- Closes a steering servo's gear room, holds the upper shaft ends and mounts it.
- Datum: z from the base, y from the middle toward the output.
- Joint: z 26.2, 20.2 x 40.5 mm; register 1.8 mm high, 1.13 mm in; 0.6 mm cord outside.
- Car: four 4.4 mm holes, open to the ends, on 10 x 49 mm; mounting face z 26.8.
- Output at y 9.9: bearing 10 mm across, z 35.8 to 38.3, 60 N; 6 mm shaft, sealed.
- Output lug: 30 degrees wide, radius 7.2, z 32.0 to 35.3; stops at 95 degrees each way, 0.6 N m.
- Gear pins, 1.5 mm: y -1.2 and -10.2, ends at z 36.9; gears reach z 35.6, hub at y -1.2 only 34.6.
- Gear wheels above the joint: output wheel 17.3 mm across, z 27.0 to 32.0; wheel at y -1.2, 14.7 mm across, z 32.3 to 35.5; wheel at y -10.2, 15.4 mm across, up to z 26.6.
- Screws from below: 1.7 mm, on 14.6 x 34.9 mm, tips z 33.
- Horn load: 30 N sideways at z 42.3.
- Label: 15.8 x 10.6 mm.
- Wet; 200,000 a year.

The horn's 30 N acts 15.5 mm above the mounting face and tries to roll the servo across holes 10 mm apart. That puts 23 N on each hole. With tabs 2.5 mm thick and a 4.25 mm lever, the root sees about 10 MPa, so the tabs can be part of the cover. I mould it in PA6-GF30.

Walls are 1.1 mm and the roof 1.2 mm. Under the shoulder the ceiling is at z 34.2, too low for the gears, so the roof rises to a plateau over them.

The bearing seat is 10.06 mm with a 1.2 mm wide ring at 9.96 mm. Only that ring grips, which spares the thin bearing. Above it is a gland for the shaft's O-ring.

Two stops hang from the ceiling, each with a buttress behind it. They meet the lug over 1.8 x 2.7 mm, so stall gives 95 N and 20 MPa. The pins slide into 1.51 mm sockets.

CAD program (CadQuery, mm):

```python
"""Top cover. Gear cover with the mounting tabs. Origin: middle of the upper seam."""

import math
import cadquery as cq

CASE_W, CASE_L, CORNER_R = 20.2, 40.5, 1.0
TOP_SEAM = 26.2
SHOULDER = 35.4
BEVEL = 0.5
EDGE_R = 0.2
WALL, FLOOR = 1.1, 1.2
DRAFT = 0.5
SHORT_DRAFT = 1.0
LEAD_IN = 0.3
OUTPUT_Y = 9.9
OUTPUT_CENTRES, MOTOR_CENTRES = 11.1, 9.0  # from the middle pin
MIDDLE_Y = OUTPUT_Y - OUTPUT_CENTRES
MOTOR_Y = MIDDLE_Y - MOTOR_CENTRES  # motor and far pin
PLATEAU, PLATEAU_W, PLATEAU_END, PLATEAU_R, PLATEAU_BLEND = 37.5, 18.0, -14.6, 9.9, 4.0
PAD, PAD_END, PAD_NOSE_Y, PAD_NOSE_R = 37.9, -2.2, -1.6, 1.9
BULGE, BULGE_Y, BULGE_R = 37.3, -10.6, 6.4
STEPS = [(13.2, 39.0), (11.2, 40.1)]  # diameter, height
LABEL_W = 15.8
LABEL_L = 10.6
LABEL_Y = -8.4
LABEL_R = 0.6
LABEL_RECESS, LABEL_MARGIN = 0.15, 0.1
TAB_Z, TAB_T, TAB_W, TAB_SPAN, TAB_R = 26.8, 2.5, 18.8, 54.6, 1.2
MOUNT_X, MOUNT_Y, MOUNT_D, MOUNT_SLOT = 10.0, 49.0, 4.4, 2.7
TAB_RIB_W, TAB_RIB_H, TAB_RIB_L = 1.2, 1.4, 6.2
TAB_BLEND = 0.3  # at the root, and at the lips of the slots
SCREW_X, SCREW_Y = 14.6, 34.9
SCREW_HOLE = 1.9
SCREW_PILOT = 1.4
COLUMN_R = 1.9
REGISTER_H = 1.8
REGISTER_PLAY = 0.03
REGISTER_LEAD_IN = 0.1
TONGUE_INSET = WALL + REGISTER_PLAY
GROOVE_W = 0.7
GROOVE_H = 0.48
PIN_SOCKET = 1.51
PIN_END_ROOM = 0.25
END_PLAY, THRUST_D = 0.1, 3.6  # play at each thrust face
GEAR_1_Z = 23.0
GEAR_1_H = 3.9
GEAR_2_Z = 24.6
GEAR_2_H = 11.0
GEAR_3_Z = GEAR_1_Z + GEAR_1_H + END_PLAY
GEAR_3_PINION, GEAR_3_WHEEL, GEAR_3_RECESS = 5.3, 3.2, 0.9
GEAR_3_TOP = GEAR_3_Z + GEAR_3_PINION + GEAR_3_WHEEL - GEAR_3_RECESS
MIDDLE_PIN_Z, MIDDLE_PIN_L, FAR_PIN_Z, FAR_PIN_L = 20.9, 16.0, 26.9, 10.0
OUTPUT_ROOM = 8.85
BEARING_D = 10.0
BEARING_W = 2.5
OUTER_RING_BORE = 8.8
SEAT_PLAY = 0.06
RELIEF = 0.2
SEAT_PRESS, CRUSH_RING_W = 0.04, 1.2  # a light press on a seat's ring, which leaves the thin bearing its running play
CRUSH = 0.1
OUTPUT_Z = 27.0
OUTPUT_FACE = 5.0
UPPER_BEARING_Z = 35.8
SHAFT_HOLE = 6.3
SHAFT_GLAND_D = 7.55
SHAFT_GLAND_TOP = 39.5
TRAVEL, OVERRUN = 90, 5  # degrees each way, and on to the stops
LUG_ANGLE = 30
STOP_ANGLE, STOP_R, STOP_GAP, BUTTRESS_ANGLE, BUTTRESS_R = 12, 5.4, 0.6, 27, 6.0


def level(z, y=0.0):
    """The horizontal workplane at height z, with its origin at y."""
    return cq.Workplane("XY", origin=(0, y, z - TOP_SEAM))


def rounded(width, length, radius, y=0.0):
    """A rectangle with round corners, its middle at y."""
    return cq.Sketch().push([(0, y)]).rect(width, length).reset().vertices().fillet(radius).reset()


def rim(inset):
    """The case's outline moved in by inset; its corners are concentric with the screws."""
    return rounded(CASE_W - 2 * inset, CASE_L - 2 * inset, (CASE_W - SCREW_X) / 2 - inset)


def room(inset, column_r=COLUMN_R, reach=4.0):
    """The space between the walls and the four screw columns."""
    inside_screws = cq.selectors.BoxSelector((-SCREW_X / 2, -SCREW_Y / 2, -1), (SCREW_X / 2, SCREW_Y / 2, 1))
    return (
        cq.Sketch()
        .rect(CASE_W - 2 * inset, CASE_L - 2 * inset)
        .rarray(SCREW_X + reach, SCREW_Y + reach, 2, 2)
        .rect(reach + 2 * column_r, reach + 2 * column_r, mode="s")
        .reset()
        .vertices(inside_screws)
        .fillet(column_r)
        .reset()
    )


def sector(plane, inner, outer, middle, angle):
    """Part of a ring about the workplane's origin."""
    start, centre, end = (math.radians(middle + side * angle / 2) for side in (-1, 0, 1))
    return (
        plane.moveTo(*polar(inner, start))
        .lineTo(*polar(outer, start))
        .threePointArc(polar(outer, centre), polar(outer, end))
        .lineTo(*polar(inner, end))
        .threePointArc(polar(inner, centre), polar(inner, start))
        .close()
    )


def turned(points):
    """A half section (radius, height), revolved about Z."""
    return cq.Workplane("XZ").polyline(points).close().revolve(360, (0, 0, 0), (0, 1, 0))


def bore(diameter, mouth_d, depth):
    """The space of a hole that goes up from the origin, with its lead-in."""
    return turned([(0, 0), (mouth_d / 2, 0), (diameter / 2, LEAD_IN), (diameter / 2, depth), (0, depth)])


def crush_ring(shoulder):
    """The raised ring next to the shoulder of a bearing's seat, with its ramp."""
    crest, foot, end = (BEARING_D - SEAT_PRESS) / 2, BEARING_D / 2 + CRUSH, shoulder - CRUSH_RING_W
    return turned([(foot, shoulder), (crest, shoulder), (crest, end), (foot, end - 2 * LEAD_IN)])


def polar(radius, angle):
    return radius * math.cos(angle), radius * math.sin(angle)


ceiling, high_ceiling = SHOULDER - FLOOR, PLATEAU - FLOOR
cover = (
    level(TOP_SEAM)
    .placeSketch(rounded(CASE_W, CASE_L, CORNER_R))
    .extrude(SHOULDER - TOP_SEAM, taper=DRAFT)
    .edges(">Z")
    .chamfer(BEVEL)
)

# Plateau: round about the shaft, square at the label pad, with the bulge over gear 2
plateau = (
    rounded(PLATEAU_W, OUTPUT_Y - PLATEAU_END, BEVEL, (OUTPUT_Y + PLATEAU_END) / 2)
    .push([(0, OUTPUT_Y)])
    .circle(PLATEAU_R)
    .reset()
    .clean()
    .vertices(cq.selectors.BoxSelector((-PLATEAU_W, 0, -1), (PLATEAU_W, OUTPUT_Y - 1, 1)))
    .fillet(PLATEAU_BLEND)
    .reset()
)
pad = (
    rounded(PLATEAU_W, PAD_END - PLATEAU_END, BEVEL, (PAD_END + PLATEAU_END) / 2)
    .push([(0, PAD_NOSE_Y)])
    .circle(PAD_NOSE_R)
    .reset()
    .clean()
)
for outline, height in ((plateau, PLATEAU), (pad, PAD)):
    raised = level(SHOULDER - 2 * BEVEL).placeSketch(outline).extrude(height - SHOULDER + 2 * BEVEL, taper=SHORT_DRAFT)
    cover = cover.union(raised).edges(">Z").fillet(EDGE_R)
bulge = level(SHOULDER, BULGE_Y).circle(BULGE_R).extrude(BULGE - SHOULDER, taper=SHORT_DRAFT).edges(">Z").fillet(EDGE_R)
label = (
    level(PAD, LABEL_Y)
    .placeSketch(rounded(LABEL_W + 2 * LABEL_MARGIN, LABEL_L + 2 * LABEL_MARGIN, LABEL_R + LABEL_MARGIN))
    .extrude(-LABEL_RECESS)
)
cover = cover.union(bulge).cut(label)
for diameter, height in STEPS:
    step = level(PLATEAU, OUTPUT_Y).circle(diameter / 2).extrude(height - PLATEAU, taper=SHORT_DRAFT)
    cover = cover.union(step).edges(">Z").fillet(EDGE_R)

# Tabs with keyhole slots, a sloping rib and a blend at the root
cover = (
    cover.union(level(TAB_Z).placeSketch(rounded(TAB_W, TAB_SPAN, TAB_R)).extrude(TAB_T, taper=SHORT_DRAFT))
    .cut(level(TAB_Z).rarray(MOUNT_X, MOUNT_Y, 2, 2).circle(MOUNT_D / 2).extrude(TAB_T))
    .cut(level(TAB_Z).rarray(MOUNT_X, TAB_SPAN, 2, 2).rect(MOUNT_SLOT, TAB_SPAN - MOUNT_Y).extrude(TAB_T))
    .edges()
    .filter(
        lambda edge: edge.BoundingBox().zlen > TAB_T / 2
        and abs(edge.Center().y) > (MOUNT_Y + MOUNT_SLOT) / 2
        and abs(edge.Center().x) < MOUNT_X / 2 + MOUNT_SLOT
    )
    .fillet(TAB_BLEND)
)
tab_top, root = TAB_Z + TAB_T - TOP_SEAM, CASE_L / 2 - 0.2
rib = (
    cq.Workplane("YZ")
    .polyline([(root, tab_top), (CASE_L / 2 + TAB_RIB_L, tab_top), (root, tab_top + TAB_RIB_H)])
    .close()
    .extrude(TAB_RIB_W / 2, both=True)
)
blend = (
    cq.Workplane("YZ", origin=(0, root, tab_top))
    .rect(1.4 * TAB_BLEND, TAB_BLEND, centered=False)
    .extrude(CASE_W / 2 - CORNER_R, both=True)
    .cut(
        cq.Workplane("YZ", origin=(0, root + 1.4 * TAB_BLEND, tab_top + TAB_BLEND + 0.02))
        .circle(TAB_BLEND)
        .extrude(CASE_W / 2, both=True)
    )
)
for piece in (rib, blend):
    cover = cover.union(piece).union(piece.mirror("XZ"))

# Gear room, with the rebates for register and seal
room_h = ceiling - TOP_SEAM - REGISTER_H
lean = room_h * math.tan(math.radians(DRAFT))
gear_room = (
    level(TOP_SEAM + REGISTER_H)
    .placeSketch(room(WALL), room(WALL + lean, COLUMN_R + lean).moved(cq.Location(cq.Vector(0, 0, room_h))))
    .loft(ruled=True)
)
cover = (
    cover.cut(gear_room)
    .cut(level(TOP_SEAM).placeSketch(rim(WALL)).extrude(REGISTER_H))
    .cut(level(TOP_SEAM).placeSketch(rim(TONGUE_INSET - GROOVE_W)).extrude(GROOVE_H))
)
groove = cover.faces("|Z").faces(">Z[1]").val()
cover = cover.newObject(groove.innerWires()[0].Edges()).chamfer(REGISTER_LEAD_IN)
cover = (
    cover.cut(level(TOP_SEAM + REGISTER_H, OUTPUT_Y).circle(OUTPUT_ROOM + lean).extrude(room_h, taper=DRAFT))
    .cut(
        level(ceiling)
        .placeSketch(
            rounded(PLATEAU_W - 2 * FLOOR, OUTPUT_Y - PLATEAU_END - FLOOR, BEVEL, (OUTPUT_Y + PLATEAU_END + FLOOR) / 2)
        )
        .extrude(high_ceiling - ceiling)
    )
    .cut(level(ceiling, OUTPUT_Y).circle(PLATEAU_R - FLOOR).extrude(high_ceiling - ceiling))
    .cut(level(ceiling, BULGE_Y).circle(BULGE_R - FLOOR).extrude(BULGE - FLOOR - ceiling))
)

# Two stops for the lug of the output gear, each with a buttress behind its face
stop_face = TRAVEL + OVERRUN + LUG_ANGLE / 2
stop_z = OUTPUT_Z + OUTPUT_FACE + STOP_GAP
for inner, outer, angle in ((STOP_R, PLATEAU_R - 0.1, STOP_ANGLE), (BUTTRESS_R, BUTTRESS_R + FLOOR, BUTTRESS_ANGLE)):
    stop = sector(level(stop_z, OUTPUT_Y), inner, outer, 90 + stop_face + angle / 2, angle).extrude(high_ceiling - stop_z)
    cover = cover.union(stop).union(stop.mirror("YZ"))

# Bearing seat, gland for the shaft ring, and the shaft's hole
mouth, floor = UPPER_BEARING_Z + END_PLAY - TOP_SEAM, UPPER_BEARING_Z + BEARING_W - TOP_SEAM
seat_r, top = (BEARING_D + SEAT_PLAY) / 2, STEPS[-1][1] - TOP_SEAM
seat = turned([(0, mouth), (seat_r + LEAD_IN, mouth), (seat_r, mouth + LEAD_IN), (seat_r, floor), (OUTER_RING_BORE / 2, floor),
               (SHAFT_GLAND_D / 2 + RELIEF, floor + RELIEF / 2), (SHAFT_GLAND_D / 2, floor + RELIEF * 1.5), (SHAFT_GLAND_D / 2, SHAFT_GLAND_TOP - TOP_SEAM),
               (SHAFT_HOLE / 2, SHAFT_GLAND_TOP - TOP_SEAM), (SHAFT_HOLE / 2, top), (0, top)])
cover = (
    cover.union(level(high_ceiling, OUTPUT_Y).circle(seat_r + FLOOR).extrude(-(high_ceiling - TOP_SEAM - mouth)))
    .cut(seat.translate((0, OUTPUT_Y, 0)))
    .union(crush_ring(floor).translate((0, OUTPUT_Y, 0)))
)

# Sockets for the gear pins
for y, gear_top, pin_top in ((MIDDLE_Y, GEAR_3_TOP, MIDDLE_PIN_Z + MIDDLE_PIN_L), (MOTOR_Y, GEAR_2_Z + GEAR_2_H, FAR_PIN_Z + FAR_PIN_L)):
    face = gear_top + END_PLAY
    socket = bore(PIN_SOCKET, PIN_SOCKET + 2 * LEAD_IN, pin_top + PIN_END_ROOM - face)
    cover = cover.union(level(face, y).circle(THRUST_D / 2).extrude(high_ceiling - face))
    cover = cover.cut(socket.translate((0, y, face - TOP_SEAM)))

# Pilot holes for the case screws, coring their columns to the ceiling
pilot = bore(SCREW_PILOT, SCREW_HOLE, room_h)
for x in (-SCREW_X / 2, SCREW_X / 2):
    for y in (-SCREW_Y / 2, SCREW_Y / 2):
        cover = cover.cut(pilot.translate((x, y, REGISTER_H)))

result = cover
```
